Design the end piece that joins an actuator's push rod to the flap it moves.
- **Flap side:** a 10 mm pin through a steel tongue 6 mm thick, which reaches 14 mm past the pin's axis toward the rod.
- **Rod side:** a stainless tube 20 mm across, tapped M17x1 for 17 mm. A screw head inside it leaves 13 mm of depth free.
- **Position:** the pin's axis lies 21 mm in front of the rod's end face. It must be set parallel to a pin at the actuator's far end during assembly, moving by no more than 0.5 mm along the rod. The rod cannot turn, and its thread starts at any angle.
- **Load:** 1,000 N push and pull along the rod; 3,000 N when the flap jams, until the stalled motor's thermal cut-out opens.
- **Surroundings:** dust and hosing. The actuator is held overhead for fitting, so weight counts.
- **Quantity:** 20,000 a year.

A round part with one thread suits a lathe, so the fork is turned from 6061-T6 bar, at about a third of steel's density. The pin hole is drilled while the bar is still solid, so the drill does not break into a slot halfway. Then the slot is milled.

The M17x1 spigot is 12 mm long and stays clear of the screw head. A 2 mm relief lets the thread run out before the shoulder. The fork looks the same after half a turn, so setting the pin parallel shifts it by 0.5 mm at most. Thread locker then holds it.

The body keeps the rod's 20 mm. Beside the 10.1 mm hole, the two prongs keep 62 mm² in all, so a jam pulls them to 3,000 / 62 = 48 MPa.

The slot is 6.2 mm wide and ends 2.5 mm beyond the tongue. Its round end avoids sharp corners and still leaves 6.08 mm of width at the tongue's tip.

The part in build123d (millimetres):

```python
"""Front fork."""

from build123d import *

PIN_HOLE, SLOT_W = 10.1, 6.2  # for an ISO 2341 pin of 10, and a tongue of 6 that reaches 14 past the pin's axis
ROD_D = 20
ROD_THREAD = 17
SPIGOT_L = 12
FORK_L, FORK_PIN, FORK_SLOT_L, FORK_CHAMFER, TIP_CHAMFER = 33, 21, 28.5, 0.6, 1
NECK_D = 15.6
NECK_L = 2


def discs(d, *places):
    with BuildSketch() as outline:
        with Locations(*places or [(0, 0)]):
            Circle(d / 2)
    return outline.sketch


def cross_hole(d, z, start, end):
    extrude(Plane.YZ.offset(start) * discs(d, (0, z)), end - start, mode=Mode.SUBTRACT)


def turned(*profile, mode=Mode.ADD):
    """Revolves (diameter, z) points about z."""
    with BuildSketch(Plane.XZ) as section:
        with BuildLine():
            Polyline(*[(d / 2, z) for d, z in profile], close=True)
        make_face()
    revolve(section.sketch, Axis.Z, mode=mode)


with BuildPart() as fork:
    turned((0, -SPIGOT_L), (NECK_D, -SPIGOT_L), (ROD_THREAD, 0.7 - SPIGOT_L), (ROD_THREAD, -NECK_L), (NECK_D, -NECK_L), (NECK_D, 0), (ROD_D, 0), (ROD_D, FORK_L), (0, FORK_L))
    for end, size in ((0, FORK_CHAMFER), (-1, TIP_CHAMFER)):
        chamfer(fork.edges().filter_by(GeomType.CIRCLE).group_by(SortBy.RADIUS)[-1].sort_by(Axis.Z)[end], size)
    with BuildSketch(Plane.XZ):
        with Locations((0, FORK_L)):
            SlotOverall(2 * FORK_SLOT_L, SLOT_W, rotation=90)
            RegularPolygon(SLOT_W / 2 + TIP_CHAMFER, 4)
    extrude(amount=ROD_D, both=True, mode=Mode.SUBTRACT)
    cross_hole(PIN_HOLE, FORK_PIN, -ROD_D, ROD_D)

result = fork.part
```
